Two identical plates, one in each half of a sandwich maker, toast, seal and cut two slices of 100 x 120 mm, side by side. The user lifts them out to wash them.

Datum: plate centre, on the plane where the plates meet; y to the hinge, z out of the face, mm.

- Sandwich room between the plates: 18.
- Heater: 6.5 tube, loop 150 x 65 on its centreline, corners R15, axis z −17.5; it carries the plate under 273 N.
- Heater clips: at (±75, 0), 10 wide, tops z −13.45.
- Pan: face z −8.5, dished within x ±103, y ±53.5, with a raised centre at z −16.75; front edge at y −65, notched 16 wide to y −63 for the front lug; screw heads at (±72, 59), up to z −6.1, to be passed when the plate is drawn forward; two more, as high, at (±55, −59).
- Rear windows: x ±45, 19 wide, upper edge z −6, in a web at y 66 to 66.8.
- Front catch: 13 wide, underside z −6.3, reaches y −66.3, gives way forward by 4.
- Thermostat: 16 cap at (27, 0), held at z −15.5.
- Fuse under the pan at (−22, 0).
- 190 °C; washing up; 400,000 a year.

The plate must spread heat from one thin loop, so it is aluminium. A380 die-casts at a 2.25 mm wall with the pockets, lugs and groove in one shot. PTFE covers the face; the back stays bare to pass heat and earth.

Each slice gets two triangular pockets, 8 mm below the land. Between two plates that leaves 23 mm, or 20 mm over the raised stars. Bevelled ribs end 0.1 mm below the rim, so a pair cuts the bread. Their crests stop 2 mm short of the rim to let steam along it.

The heater's groove has a 4 mm radius, so the tube touches at its crown and can shift as it grows. Under the pockets 2.75 mm of metal stays above it, and 1.65 mm above the recesses for the heater's clips. The skirt ends at z −8.2, 0.3 mm off the pan, so the tube takes the load.

The rear lugs taper from 18 to 13 mm to find their windows. The front lug has a 60 degree ramp that pushes the catch aside. The lugs have 0.4 mm of play: with the plate on its tube, the front lug's top lies that far below the catch's underside, and the rear lugs' tops below their windows' edge. A loop that lies 0.5 mm off lifts the plate by 0.75 − √(0.75² − 0.5²) = 0.19 mm, and without play the catch couldn't snap in. With it, 0.21 mm stays free. Two pads on the back serve the thermostat and the fuse.

The model, in CadQuery:

```python
"""Cooking plate."""

from math import atan2, degrees, hypot, radians, sqrt, tan
import cadquery as cq

WIDEST_Y = 4
SIDE_R = 350
PLATE_X, PLATE_Y, PLATE_WALL, SKIRT_Z = 116, 65.2, 2.25, -8.2
BASIN_X, BASIN_Y, LAND_Z, FLOOR_Z = 106.5, 63.2, -3.5, -11.5
RIB_FLANK = [(2.9, LAND_Z - 0.3), (1.9, LAND_Z), (0.6, -0.1)]
SLICE_X, POCKET_R, POCKET_SLOPE = 54, 6, 9.5
POCKET = [(8.5, -53), (92.5, -53), (8.5, 49)]
STAR, STAR_TIPS, STAR_H = (35, -26), [(22, -39), (62, -39), (22, 10)], 1.5
LUG_X, LUG_W, LUG_TAPER, LUG_Y, LUG_Z = 45, 13, 2.5, 68.5, -6  # rear lugs; the front lug shares LUG_W and LUG_Y
STEAM_GAP, STEAM_DEPTH = 2, 1.8  # between the ribs' ends and the rim
NOSE_Y, NOSE_Z, RAMP_ANGLE = -66.3, -6.3, 60
LUG_PLAY = 0.4  # below the catch and the windows' edges; a loop that lies 0.5 off lifts the plate by 0.19
STRIP_Y = 66
PAN_REAR_SCREWS = [(-72, 59), (72, 59)]
TUBE_D = 6.5
LOOP_X = 75
LOOP_Y = 32.5
LOOP_R = 15
HEATER_Z = -17.5
GROOVE_R = 4  # takes a loop that lies 0.5 off, by heat or by its bending
SEAT_Z = HEATER_Z - TUBE_D / 2
CLIP_T = 0.8
CLIP_W = 10
SENSOR_X = 27
SENSOR_Z = -15.5
SENSOR_D = 16


def rect(x0, x1, y0, y1, r=0):
    plan = cq.Sketch().push([((x0 + x1) / 2, (y0 + y1) / 2)]).rect(x1 - x0, y1 - y0).reset()
    return plan.vertices().fillet(r) if r else plan


def drafted(plan, z0, z1, draft=1):
    """The sketch at z0, narrowing toward z1."""
    body = cq.Workplane("XY").placeSketch(plan).extrude(abs(z1 - z0), taper=draft)
    if z1 < z0:
        body = body.mirror("XY")
    return body.translate((0, 0, z0))


def barrel_plan(half_w, y0, y1, r):
    """Two bowed sides between two straight ends."""
    x0, x1 = [half_w - SIDE_R + sqrt(SIDE_R**2 - (y - WIDEST_Y) ** 2) for y in (y0, y1)]
    outline = (
        cq.Workplane("XY")
        .moveTo(x0, y0)
        .threePointArc((half_w, WIDEST_Y), (x1, y1))
        .lineTo(-x1, y1)
        .threePointArc((-half_w, WIDEST_Y), (-x0, y0))
        .close()
    )
    return cq.Sketch().face(outline.val()).vertices().fillet(r)


def pocket_plan(inset, r):
    """The right-angled triangle, scaled about the centre of its inscribed circle."""
    (x0, y0), (x1, _), (_, y1) = POCKET
    inradius = (x1 - x0 + y1 - y0 - hypot(x1 - x0, y1 - y0)) / 2
    cx, cy, scale = x0 + inradius, y0 + inradius, 1 - inset / inradius
    corners = [(cx + (x - cx) * scale, cy + (y - cy) * scale) for x, y in POCKET]
    return cq.Sketch().polygon([*corners, corners[0]]).vertices().fillet(r)


def four(shape):
    """A pocket's feature in all four pockets."""
    pair = shape.union(shape.rotate((SLICE_X, 0, 0), (SLICE_X, 0, 1), 180))
    return pair.union(pair.mirror("YZ"))


def pocket(wall=0):
    """A pocket, or with wall its bulge on the plate's back."""
    grow = wall * tan(atan2(LAND_Z - FLOOR_Z, POCKET_SLOPE) / 2)
    plans = [
        pocket_plan(inset - grow, r + grow).moved(cq.Location(cq.Vector(0, 0, z - wall)))
        for z, inset, r in ((LAND_Z, 0, POCKET_R), (FLOOR_Z, POCKET_SLOPE, 2.5))
    ]
    return cq.Workplane("XY").placeSketch(*plans).loft(ruled=True).edges("<Z").fillet(3 + wall / 2)


def star():
    centre = cq.Vector(*STAR, FLOOR_Z)
    apex = centre + cq.Vector(0, 0, STAR_H)
    arms = [cq.Vector(*tip, FLOOR_Z) - centre for tip in STAR_TIPS]
    corners = [
        c
        for a, b in zip(arms, arms[1:] + arms[:1])
        for c in (centre + a, centre + (a.normalized() + b.normalized()).normalized() * 2.4)
    ]
    outlines = [corners] + [[a, b, apex] for a, b in zip(corners, corners[1:] + corners[:1])]
    faces = [cq.Face.makeFromWires(cq.Wire.makePolygon(points, close=True)) for points in outlines]
    return cq.Workplane(obj=cq.Solid.makeSolid(cq.Shell.makeShell(faces)))


def ridge(width, root, tip, draft):
    """A ridge on the plate's back that follows the heater, this wide at its tip"""
    outer, inner = [
        rect(-LOOP_X - e, LOOP_X + e, -LOOP_Y - e, LOOP_Y + e, LOOP_R + e)
        for e in (width / 2 + (root - tip) * tan(radians(draft)), -width / 2)
    ]
    return drafted(outer, root, tip, draft).cut(drafted(inner, tip, root, draft))


def skirt_reliefs():
    """The rear skirt passes over the pan's screws as the plate is drawn out"""
    plan = cq.Sketch().push([(x, PLATE_Y - 1) for x, _ in PAN_REAR_SCREWS]).rect(10, 6)
    return drafted(plan, SKIRT_Z, LUG_Z, 8)


def rear_lug():
    """Tapered, so that it finds its window"""
    half = [(LUG_W / 2 + LUG_TAPER, PLATE_Y - 2), (LUG_W / 2 + LUG_TAPER, STRIP_Y), (LUG_W / 2, LUG_Y)]
    plan = cq.Sketch().polygon([*half, *[(-x, y) for x, y in half[::-1]], half[0]]).vertices().fillet(1)
    return drafted(plan, SKIRT_Z, LUG_Z - LUG_PLAY)


def front_lug():
    """Its underside is a steep ramp that pushes the catch aside as the plate is pressed home."""
    top = NOSE_Z - LUG_PLAY
    heel_y, tip_z = NOSE_Y + 0.5, top - 0.5
    low = tip_z - (heel_y + LUG_Y) * tan(radians(RAMP_ANGLE))
    return (
        cq.Workplane("YZ")
        .polyline([(0, low), (0, top), (-LUG_Y, top), (-LUG_Y, tip_z), (heel_y, low)])
        .close()
        .extrude(LUG_W, both=True)
        .intersect(drafted(rect(-LUG_W / 2, LUG_W / 2, -LUG_Y - 1, 1 - PLATE_Y), top, low - 1, 2))
    )


diagonal = degrees(atan2(POCKET[1][0] - POCKET[2][0], POCKET[2][1] - POCKET[1][1]))
clip_top = SEAT_Z + TUBE_D + CLIP_T

# under the pockets the heater's groove is deeper
saddles = ridge(10, FLOOR_Z, HEATER_Z + 1, 8).intersect(
    four(drafted(pocket_plan(POCKET_SLOPE - 2.5, 4), FLOOR_Z - 0.2, HEATER_Z, 8))
)

outline, ribs_end = [rect(e - BASIN_X, BASIN_X - e, e - BASIN_Y, BASIN_Y - e, 6 - e) for e in (0, STEAM_GAP)]
basin = drafted(outline, 0, LAND_Z, 15).edges("<Z").fillet(1).union(four(pocket()))
land = basin.faces("|Z").faces(">Z[-2]").val()
basin = basin.newObject([e for w in land.innerWires() for e in w.Edges()]).fillet(2)
basin = basin.cut(four(star()))

# bevelled ribs that cut and seal
rib_plan = (
    cq.Sketch()
    .polygon([*RIB_FLANK, *[(-u, z) for u, z in RIB_FLANK[::-1]], RIB_FLANK[0]])
    .vertices(cq.selectors.BoxSelector((-2, -5, -1), (2, 1, 1)))
    .fillet(0.7)
)
rib = cq.Workplane("XZ").placeSketch(rib_plan).extrude(PLATE_X, both=True)
for x, angle in ((0, 0), (SLICE_X, diagonal), (-SLICE_X, -diagonal)):
    basin = basin.cut(rib.rotate((0, 0, 0), (0, 0, 1), angle).translate((x, 0, 0)))
basin = basin.union(drafted(outline, 0, -STEAM_DEPTH, 15).cut(drafted(ribs_end, -STEAM_DEPTH, 0, 15)))

# the wide side rims are cored out
wings = cq.Sketch().push([(BASIN_X + 3.3, WIDEST_Y), (-BASIN_X - 3.3, WIDEST_Y)]).slot(46 - 4, 4, 90)
hollow = (
    drafted(
        barrel_plan(PLATE_X - PLATE_WALL, PLATE_WALL - PLATE_Y, PLATE_Y - PLATE_WALL, 4),
        SKIRT_Z,
        LAND_Z - PLATE_WALL,
        8,
    )
    .edges(">Z")
    .fillet(0.8)
    .union(drafted(wings, SKIRT_Z, -PLATE_WALL, 6))
    .edges(">Z")
    .fillet(0.8)
)

# One pad bears on the thermostat, the other heats the pan over the fuse
pads = cq.Sketch().push([(-SENSOR_X, 0), (SENSOR_X, 0)]).circle(SENSOR_D / 2)

groove_z = HEATER_Z + TUBE_D / 2 - GROOVE_R
loop = (
    cq.Workplane("XY", origin=(0, 0, groove_z))
    .moveTo(LOOP_R - LOOP_X, -LOOP_Y)
    .lineTo(LOOP_X - LOOP_R, -LOOP_Y)
    .tangentArcPoint((LOOP_X, LOOP_R - LOOP_Y), relative=False)
    .lineTo(LOOP_X, LOOP_Y - LOOP_R)
    .tangentArcPoint((LOOP_X - LOOP_R, LOOP_Y), relative=False)
    .lineTo(LOOP_R - LOOP_X, LOOP_Y)
    .tangentArcPoint((-LOOP_X, LOOP_Y - LOOP_R), relative=False)
    .lineTo(-LOOP_X, LOOP_R - LOOP_Y)
    .tangentArcPoint((LOOP_R - LOOP_X, -LOOP_Y), relative=False)
    .close()
)
groove = (
    cq.Workplane("YZ", origin=(LOOP_R - LOOP_X, -LOOP_Y, groove_z))
    .circle(GROOVE_R)
    .sweep(loop, transition="transformed")
)

# room for the heater's clips
clips = cq.Sketch().push([(-LOOP_X, 0), (LOOP_X, 0)]).rect(14, CLIP_W + 3)

plate = (
    drafted(barrel_plan(PLATE_X, -PLATE_Y, PLATE_Y, 6), SKIRT_Z, 0, 3)
    .edges(">Z")
    .fillet(0.7)
    .cut(hollow)
    .union(four(pocket(PLATE_WALL)))
    .union(saddles)
    .union(ridge(5.2, LAND_Z - 2, HEATER_Z + TUBE_D / 2 - 0.5, 2))
    .union(drafted(pads, FLOOR_Z - 0.5, SENSOR_Z, 15))
    .cut(basin)
    .cut(groove)
    .cut(drafted(clips, HEATER_Z, clip_top + 0.3, 8))
    .union(front_lug())
)
for x in (-LUG_X, LUG_X):
    plate = plate.union(rear_lug().translate((x, 0, 0)))

result = plate.cut(skirt_reliefs())
```
